- Fixes a robot's steel deck to an upright stand, with no screw showing on top.
- Datum: the deck's flat underside, to which the tab is joined for good.
- Stand: sheet 2.3 mm thick and 30 mm wide, with a flat outer face. It ends 6.3 mm below the datum and has an M4 thread on its centre line, 15.3 mm below the datum.
- The deck slides in level from outside, toward the stand's outer face. The screw is driven from outside too.
- The deck's seams are set at assembly, so the joint must allow 0.5 mm along the stand's face and in height.
- Worst load: a person's foot on the deck right above, 800 N downward.
- Indoors, dry. Four per robot, 800 a year.

An angle does the job: a foot under the deck and a wall that hangs outside the stand, where the deck's inward slide brings it up against the face. It is 30 mm wide like the stand, laser-cut from 2.28 mm DC01, bent once and welded to the deck.

The foot is 24 mm long and reaches inward over the stand's top. Its underside clears that edge by 4 mm, and the inside bend still clears it by 1.8 mm, so the tab cannot ride up on the stand.

The wall hangs down 26 mm. Its hole lies 15.3 mm below the deck and is 5.5 mm wide, which lets an M4 screw shift 0.75 mm any way while the seams are set. If the clamped faces slip under 800 N, the screw bears on the hole's edge with 800 / (4 x 2.28) = 88 MPa.

CAD program (build123d, mm):

```python
"""Deck tab, drawn upside down: the deck's underside is z = 0, and +z points down from it. The wall's outer face is x = 0, and the foot reaches inward, toward -x."""

from build123d import *

BRACKET_T = 2.28
POST_T = 2.66
DECK_T = POST_T
CLEAR = {3: 3.4, 4: 4.5, 5: 5.5, 6: 6.6, 8: 9}  # clearance holes for metric screws
LOOSE = 5.5  # hole for an M4 screw where a cover's seams are set at assembly
DECK_Z = 330
STAND_W = 30
STAND_FOOT = 24
STAND_SCREW_Z = 312
DECK_TAB_H = 26
DECK_UNDER = DECK_Z - DECK_T


def folded(t, *line, radius=None):
    """The section of a bent sheet that lies to the left of the line, with an inside radius of one thickness if none is given."""
    points = [Vector(p) for p in line]
    ways = [(b - a).normalized() for a, b in zip(points, points[1:])]
    lefts = [Vector(-w.Y, w.X) for w in ways]
    others = [p + (a + b) * (t / (1 + a.dot(b))) for p, a, b in zip(points, lefts[:1] + lefts, lefts + lefts[-1:])]
    with BuildSketch() as section:
        Polygon(*points, *reversed(others), align=None)
        for point, other, a, b in zip(points[1:], others[1:], ways, ways[1:]):
            inside, outside = (other, point) if a.cross(b).Z > 0 else (point, other)
            fillet(section.vertices().sort_by_distance(inside)[0], radius or t)
            fillet(section.vertices().sort_by_distance(outside)[0], (radius or t) + t)
    return section.sketch


def bent_strip(width, *line):
    """A strip of bracket sheet with round corners, folded along a line in x and z."""
    with BuildPart() as bent:
        with BuildSketch(Plane.XZ):
            add(folded(BRACKET_T, *line))
        extrude(amount=width / 2, both=True)
        fillet(bent.edges().filter_by(GeomType.LINE).filter_by(lambda e: abs(e.length - BRACKET_T) < 0.001), 2.5)
    return bent.part


width = STAND_W
foot = STAND_FOOT
high = DECK_TAB_H
foot_holes = ()
foot_d = CLEAR[4]
wall_holes = [(0, DECK_UNDER - STAND_SCREW_Z)]
wall_d = LOOSE

with BuildPart() as bracket:
    add(bent_strip(width, (-foot, 0), (0, 0), (0, high)))
    for spot in foot_holes:
        with Locations(spot):
            Hole(foot_d / 2)
    for spot in wall_holes:
        with Locations(Plane.YZ * Pos(spot)):
            Hole(wall_d / 2)

result = bracket.part
```
